The front of a robot's torch mount has to clamp the torch cable's connector and carry the exchangeable neck. From the mount's end face, which is the datum, an M42x1.5 male thread lies 7 to 21 mm behind, with a plain 38 mm neck ahead of it; on the face lie the connector's 34 mm collar, 3 mm thick, and an insulating flange of 38 mm and 3 mm, whose 26 mm tube runs on to 50 mm ahead. A cover sleeve of 66 mm bore and 73 mm outside ends 18.2 mm behind the face, and the neck's M36x1.5 nut engages from 35 to 48 mm ahead. A bump can push 640 N sideways at the wire, 277 mm ahead, and the joint must not unscrew when the neck is changed; 1,500 a year.

One turned piece screws onto the mount and clamps the connector: its inner step, 6 mm ahead of the face, presses the insulating flange and collar against the mount. The bore beyond is 26 mm and guides the insulating tube.

The weakest section is the relief behind the front thread, 33.5 mm outside. The bump bends it with 640 × 0.244 = 156 N m, which gives 66 MPa. Aluminium 6061-T6 is strong enough, light at the wrist and quick to turn.

At the rear a 65.9 mm spigot centres the cover sleeve, and a 73 mm rim carries on its outside. The rim stays 0.2 mm clear of the sleeve's end, so that the nose clamps the connector and not the sleeve. The body then drops to 62 mm and tapers to 48 mm toward the nut.

An M6 set screw, started on a milled flat, bears on the mount's plain 38 mm neck and keeps the joint from turning when the neck nut is loosened. A 4 mm hole takes a pin spanner.

CAD program (CadQuery, mm):

```python
"""Mount nose. Z points ahead, toward the neck; the mount's end face lies at z = 127."""

import cadquery as cq

NOSE_SCREW_Z = 123.5
SEAM = 1.5  # width of the turned lines
CABLE_COLLAR = 127
LEAD = 0.3  # chamfer on the square outside corners

# (diameter, z)
OUTSIDE = [
    (65.9 - 2 * LEAD, 105), (65.9, 105 + LEAD), (65.9, 109),
    (73 - 2 * LEAD, 109), (73, 109 + LEAD), (73, 111 - LEAD), (73 - 2 * LEAD, 111),
    (62, 111), (62, 135), (61, 135), (61, 135 + SEAM), (62, 135 + SEAM), (62, 148),
    (48, 156), (48, 158 - LEAD), (48 - 2 * LEAD, 158),
    (33.5, 158), (33.5, 162),
    (36 - 2 * LEAD, 162), (36, 162 + LEAD), (36, 176 - LEAD), (36 - 2 * LEAD, 176),
]
INSIDE = [
    (42 + 2 * LEAD, 105), (42, 105 + LEAD), (42, 119),
    (43, 119), (43, 123),
    (38.2 + 2 * LEAD, 123), (38.2, 123 + LEAD), (38.2, CABLE_COLLAR + 6),
    (26 + 2 * LEAD, CABLE_COLLAR + 6), (26, CABLE_COLLAR + 6 + LEAD), (26, 176 - LEAD), (26 + 2 * LEAD, 176),
]
MOUNT_NOSE = OUTSIDE + INSIDE[::-1]

nose = (
    cq.Workplane("XZ")
    .polyline([(d / 2, z) for d, z in MOUNT_NOSE])
    .close()
    .revolve(360, (0, 0, 0), (0, 1, 0))
)

# a pocket has round corners
flat = (
    cq.Workplane("YZ", origin=(27, 0, 0))
    .center(8.5, 121)
    .rect(31, 18)
    .extrude(5)
    .edges("|X")
    .fillet(3.5)
)

# M6 set screw, through the wall
set_screw_hole = cq.Workplane("YZ", origin=(31, 0, NOSE_SCREW_Z)).circle(6 / 2).extrude(-14)

# for a pin spanner
pin_hole = cq.Workplane("YZ", origin=(31, 0, 141)).circle(4 / 2).extrude(-4)

result = nose.cut(flat).cut(set_screw_hole).cut(pin_hole)
```
